- One pole of the outer half of a magnetic coupling. Eight equal pieces line a turning iron cup, with north and south facing inward in turn.
- Datum: coupling axis and the cup's mouth.
- Cup: seat 82.2 mm across, running 45 mm inward from the mouth to a shoulder.
- Inside the ring stands a fixed plastic shell, up to 61.4 mm across; at least 1 mm of air must remain.
- Beyond the shell turns an eight-pole ferrite ring, 50 mm across and 45 mm long, level with the seat.
- The eight together must hold 2 N m before slipping, so 0.25 N m each.
- 2,900 rpm; acid fumes possible.
- 48,000 a year, at a low price.

Price and fumes both favour ferrite: it is cheap and does not rust. Rare-earth magnets could be thinner, but the seat has room for 9 mm of ferrite. Each arc runs from 32 to 41 mm radius, which keeps 1.3 mm of air to the shell and 0.1 mm for cement in the cup.

The length is 45 mm, to match the driven ring. The arc spans 44° instead of 45°, so neighbours stand about 0.6 mm apart at the bore and small errors do not add up round the ring.

The powder is pressed in a radial field, sintered and ground. I estimate 2.4 N m for the set, still to be tested.

Speed helps the joint. A piece weighs about 56 g, and at 2,900 rpm it presses outward into the cup with about 185 N. The cement mainly keeps it in place.

CAD program (CadQuery, mm):

```python
"""Drive magnet. One pole; north and south face inward in turn."""

import cadquery as cq

MAGNET_L = 45
DRIVE_ID = 64
DRIVE_OD = 82
POLE_ARC = 44

stock = 0

inner, outer = DRIVE_ID / 2 - stock, DRIVE_OD / 2 + stock
magnet = (
    cq.Workplane("XZ")
    .moveTo(inner, 0)
    .rect(outer - inner, MAGNET_L, centered=False)
    .revolve(POLE_ARC, (0, 0, 0), (0, 1, 0))
    .rotate((0, 0, 0), (0, 0, 1), -POLE_ARC / 2)
)

result = magnet
```
